A sheet wheel-arch liner keeps a rear tyre's spray away from the electronics. Its inner edge needs something to stand on, above the end of a frame beam.

- The beam is 40 mm square steel tube across the car. Its top is 510 mm above ground and its end is 350 mm from the centreline.
- The tyre's top is at 470 mm. With the axle at full roll it rises 63 mm and leans in to 372 mm from the centreline.
- The liner must stay at least 15 mm above the risen tyre.
- The liner is held by two M6 screws from above, 310 and 336 mm from the centreline. There is no access from below.
- Loads are the liner's 0.6 kg, stones and shaking.
- Two per car, 80 a year; wet and dirty.

At full roll the tyre reaches 470 + 63 = 533 mm, higher than the beam's top at 510 mm. A liner laid straight on the beam would be struck. With 15 mm of air, its underside has to be at 548 mm or more.

A short piece of the beam's own tube, 40 × 40 × 2, laid on top of it brings the seat to 550 mm. It uses stock already in the saw and is welded along the beam.

It is 64 mm long and ends flush with the beam at 350 mm, which keeps 22 mm from the leaning tyre. Two 9 mm holes in the top wall take M6 blind rivet nuts, as no hand reaches inside. They sit 8 mm inboard and 18 mm outboard of the middle, where the liner's screws are. S235 welds to the frame and is powder coated with it.

The model, in build123d:

```python
"""Liner seat.

The origin is the middle of the tube, 318 mm from the car's centreline and 530 mm above ground; x points outboard and z up.
"""

import math
from build123d import *

LEFT, RIGHT = -1, 1
SIDES = (LEFT, RIGHT)
TUBE = (40, 2, 4)
REAR_BEAM_L = 700
NUT_HOLE = 9
LINER_SEAT_L = 64
REAR_LINER_SCREW_Y = (310, 336)
LINER_SEAT_Y = (REAR_BEAM_L - LINER_SEAT_L) / 2


def tube_section(section):
    size, wall, corner = section
    with BuildSketch(mode=Mode.PRIVATE) as sketch:
        RectangleRounded(size, size, corner)
        RectangleRounded(size - 2 * wall, size - 2 * wall, corner - wall, mode=Mode.SUBTRACT)
    return sketch.face()


length = LINER_SEAT_L
holes = [(y - LINER_SEAT_Y, 1, NUT_HOLE) for y in REAR_LINER_SCREW_Y]
section = TUBE
mitres = (0, 0)

with BuildPart() as part:
    extrude(Plane.YZ * tube_section(section), length / 2 + section[0], both=True)
    for end, angle in zip(SIDES, mitres):
        split(bisect_by=Plane((end * length / 2, 0, 0), z_dir=Vector(1, 0, -math.tan(math.radians(angle))) * -end))
    for x, wall, d in holes:
        with Locations((x, 0, wall * section[0] / 2)):
            Cylinder(d / 2, 4 * section[1], mode=Mode.SUBTRACT)

result = part.part
```
